- Sits on the rear end of a vise's lead screw, sets its end play and takes the thrust when the jaw is wound open.
- Datum: the rear face of the bed's bridge, where the screw comes out of a 28 bore.
- Screw: M28x1.5 from 3 ahead of this face to 16 behind it. Six radial holes, 6.5 in diameter and 60° apart, lie about 8 behind the face, for a locking point.
- End play between 0.1 and 0.35, set once at assembly, and it must never drift.
- Thrust up to 37 kN when the jaw is opened hard against its stop with a tube on the handle.
- The handle's socket comes within 28 of the face.
- Oil and coolant; 1,000 a year.

To set the play finely, the collar is threaded rather than pinned. One turn moves it 1.5 mm, and with six holes it can be locked every 0.25 mm. That is exactly the width of the 0.1 to 0.35 band, so one hole always falls in it.

An M8 set screw with a dog point goes in radially at mid-length, 8 from the face, and stands in one of the holes. It locks by shape, so vibration can't creep it round. An outside diameter of 46 leaves 9 mm of wall for its thread.

The ring is 16 long, which uses all of the screw's thread behind the face and leaves 12 to the handle's socket. Its face presses on the bridge with 37,000 / 1,046 = 35 N/mm².

C45 bar is ample. The collar is turned, bored and tapped across, then faced and threaded together so that the face runs square. The outer end is chamfered 1 mm.

The model, in CadQuery:

```python
"""Collar. Threaded: it sets the screw's end play and takes the thrust of opening."""

import cadquery as cq

CHAMFER = 1
SHANK_D = 28
COLLAR_D = 46
COLLAR_L = 16
SET_SCREW_D = 8


def rod(d, x0, x1, z=0):
    """A cylinder along x."""
    return cq.Workplane("YZ", origin=(x0, 0, z)).circle(d / 2).extrude(x1 - x0)


collar = (
    cq.Workplane("XY")
    .circle(COLLAR_D / 2)
    .circle(SHANK_D / 2)
    .extrude(COLLAR_L)
    .faces(">Z")
    .edges()
    .chamfer(CHAMFER)
    .cut(rod(SET_SCREW_D, 0, COLLAR_D, COLLAR_L / 2))
)

result = collar
```
